Please design the shell of a small removable battery, 30 a year. It closes over a lid, 58 × 35 × 1.2 mm, and is joined to it for good. Under the lid runs a dovetail, 2 mm deep. On it stand two pegs, 4 mm long, 3 mm wide and 4 mm high, which back the contact board and find the case's sides; they measure 32.1 mm across their outer faces. Take the underside of the lid's plate and its centre line as datum.

Inside go two cells of 48 × 30 × 6 mm, stacked on the lid, and an upright contact board of 28 × 10 × 1 mm at the front end. Two spring pins in the holder press on that board, 7.5 mm up and 7 mm to each side. Their plungers are 1.8 mm thick. They stand 2.3 mm out of the holder's face when free, have 2 mm of stroke and should work half pressed. A charger needs a third contact midway between them. The holder's face stands 0.1 mm off the battery.

A 1.9 mm pull cord leaves the rear end, 3.5 mm up and 3 mm off centre, and is potted in the case. The user slides the battery along with a thumb. It is worn outside the clothes and gets knocked and sweaty. Keep it under 18 mm high.

The pins settle the front wall. Half pressed, they reach 1.3 mm from the holder's face; less the 0.1 mm gap, the board's face must lie 1.2 mm behind the case's front. I use 1.2 mm on all flat sides, which sintered nylon prints well without a mould for 30 pieces.

The case is open underneath, so cells and board go in before the lid. Inside it measures 55.6 × 32.6 mm, leaving 1.3 mm beside the cells and about 5 mm between them and the board for their leads. The top is at 15.5 mm, with 1.1 mm of air over the upper cell.

Three 3 mm holes in the front let in the two pins and the charger's contact. A 2.3 mm hole in the rear takes the cord. The long upper edges are rounded to 5 mm and the rear ones to 2 mm, so nothing catches on sleeves. A dish 20 mm across gives the thumb its place. It is only 0.4 mm deep, since the roof there is left with 0.8 mm. A shallow groove runs round the rear end. The roundings thin the wall to 0.95 mm along the long upper edges, and to 0.7 mm where the groove crosses them and at the upper rear corners.

CAD program (build123d, mm):

```python
"""Battery case. z = 0 is the lid's underside and y = 0 its centre line; x runs to the rear, and x = 0 lies 23.5 mm behind the front."""

from build123d import *

PACK_L, PACK_W, PACK_H, PACK_R, PACK_WALL = 58, 35, 15.5, 5, 1.2
BLOCK_L = 11
LID_T = 1.2
PACK_FRONT, PACK_REAR = (BLOCK_L - PACK_L) / 2, (BLOCK_L + PACK_L) / 2
DISH, DISH_X = (20, 0.4), -11.5  # for the thumb: diameter and depth
SEAM, SEAM_X = (0.8, 0.3), 28.5  # round the pack's rear end: width and depth
STANDING = (Align.CENTER, Align.CENTER, Align.MIN)
LEAD_D = 1.9
PIN_Y = (-7, 7)
PIN_Z = 7.5
PIN_D = 3
CORD_AT = (-3, 3.5)  # Y and Z of the hole in the pack's back for its pull cord


def pack_section(x, low, wall=0.0):
    with BuildSketch(Plane.YZ.offset(x)) as section:
        with Locations((0, low)):
            Rectangle(PACK_W - 2 * wall, PACK_H - wall - low, align=(Align.CENTER, Align.MIN))
        fillet(section.vertices().group_by(Axis.Y)[-1], PACK_R - 1.5 * wall)
    return section.sketch


with BuildPart() as case:
    extrude(pack_section(PACK_FRONT, LID_T), PACK_L, dir=(1, 0, 0))
    fillet(case.faces().sort_by(Axis.X)[-1].edges().sort_by(Axis.Z)[1:], 2)
    chamfer(case.faces().sort_by(Axis.X)[0].edges().sort_by(Axis.Z)[1:], 0.5)
    extrude(pack_section(SEAM_X, LID_T) - pack_section(SEAM_X, 0, SEAM[1]), SEAM[0], dir=(1, 0, 0), mode=Mode.SUBTRACT)
    with Locations((DISH_X, 0, PACK_H - DISH[1])):
        Cone(DISH[0] / 2 - 2, DISH[0] / 2, DISH[1], align=STANDING, mode=Mode.SUBTRACT)
    extrude(pack_section(PACK_FRONT + PACK_WALL, 0, PACK_WALL), PACK_L - 2 * PACK_WALL, dir=(1, 0, 0), mode=Mode.SUBTRACT)
    with Locations(*[Pos(PACK_FRONT, y, PIN_Z) * Rot(0, -90, 0) for y in (*PIN_Y, 0)]):  # the middle one is the charger's, to balance the cells
        Hole(PIN_D / 2, 2)
    with Locations(Pos(PACK_REAR, *CORD_AT) * Rot(0, 90, 0)):
        Hole(LEAD_D / 2 + 0.2, 2)

result = case.part
```
